A small servo tilts a drone's camera from level to 90° down through a pair of gears. We need the gear on the camera's pivot. Datum, in mm: the pivot axis, with z = 0 at the gear's inner face and x toward the servo.

The servo's acetal pinion has 20 teeth of module 0.6, a 20° pressure angle and a face 2.2 wide, from z = 0. Its axis is 15.6 away along x. The servo can stall with 20 mN m. As the camera goes down, the gear turns so that what pointed to −y comes round to +x.

The pivot end is 4.2 across with two flats 3.3 apart, parallel to x when the camera is level. It ends at z = 2.2 and takes a 1.7 mm screw with a head 1.4 high. The hull's inner side is at z = 5.4, and the inner face of its front wall is at x = −3.9.

The gear runs dry, for 200,000 craft a year.

The centre distance and the pinion settle the gear: 2 × 15.6/0.6 − 20 = 32 teeth. Only 90° is ever used, so I keep 11 teeth, from 101° below the x axis to 11° above it. That leaves a spare tooth at each end of the travel, and a lighter piece than a full wheel. A full wheel would not fit either: it is 10.2 mm in radius, and the hull's front wall is 3.9 mm from the axis. The hub, 3.5 mm in radius, clears that wall by 0.4 mm.

Acetal moulds small teeth well and can run without grease. Dry on an acetal pinion it wears faster than it would on nylon, and it can squeak, but here it only makes slow quarter turns under the weight of a small camera, so I accept that. At stall the pinion pushes with 20/6 = 3.3 N. Over 2.2 mm of face, with a form factor of 0.36, that bends a tooth with about 7 MPa, which is low for acetal. The teeth are thinned for 0.2 mm of backlash in the pair, so moulding errors do not jam it.

The bore has two flats, 3.4 mm apart, that carry the torque. A 1 mm end wall over the pivot gives the screw something to clamp, and the screw head stays inside the hull.

The part in FreeCAD (millimetres):

```python
"""Tilt sector."""

import math
import FreeCAD as App
import Part
from FreeCAD import Vector

THIN = 1.0                      # end wall over the pivot
CLEAR_D = 1.9
TRUNNION_D = 4.6
MODULE = 0.6
SECTOR_TEETH = 32
GEAR_W = 2.2
BACKLASH = 0.2


def polar(r, angle):
    return Vector(r * math.cos(math.radians(angle)), r * math.sin(math.radians(angle)), 0)


KEY_FLAT = 1.65


def gear_teeth(teeth, numbers):
    """The outline points of involute teeth, one list of flanks; tooth 0 points along +x."""
    r, pressure = MODULE * teeth / 2, math.radians(20)
    base, root, tip = r * math.cos(pressure), r - 1.25 * MODULE, r + MODULE
    involute = lambda a: math.tan(a) - a
    half = lambda q: math.degrees((math.pi * MODULE - BACKLASH) / (4 * r) + involute(pressure) - involute(math.acos(min(1, base / q))))
    radii = [root, *[max(base, root + 0.2) + (tip - max(base, root + 0.2)) * k / 4 for k in range(5)]]
    return [[polar(q, 360 * n / teeth + side * half(q)) for q in radii[::-side]] for n in numbers for side in (-1, 1)]


def gear_face(flanks, closing=()):
    edges = []
    for flank, following in zip(flanks, [*flanks[1:], None]):
        curve = Part.BSplineCurve()
        curve.interpolate(flank)
        edges.append(curve.toShape())
        points = [flank[-1], *([following[0]] if following else [*closing, flanks[0][0]])]
        for a, b in zip(points, points[1:]):
            edges.append(Part.LineSegment(a, b).toShape())
    return Part.Face(Part.Wire(edges))


sector = gear_face(gear_teeth(SECTOR_TEETH, range(-9, 2)), [polar(3, 75), polar(3, 195)]).extrude(Vector(0, 0, GEAR_W))
hub = Part.makeCylinder(7 / 2, GEAR_W + THIN)
wheel = sector.fuse(hub).removeSplitter()

key_w = 2 * (KEY_FLAT + 0.05)
socket = Part.makeCylinder((TRUNNION_D - 0.3) / 2, GEAR_W + 1, Vector(0, 0, -1)).common(
    Part.makeBox(6, key_w, 5, Vector(-3, -key_w / 2, -1)))
bore = Part.makeCylinder(CLEAR_D / 2, 4)
wheel = wheel.cut(socket).cut(bore)

result = wheel
Part.show(result)
```
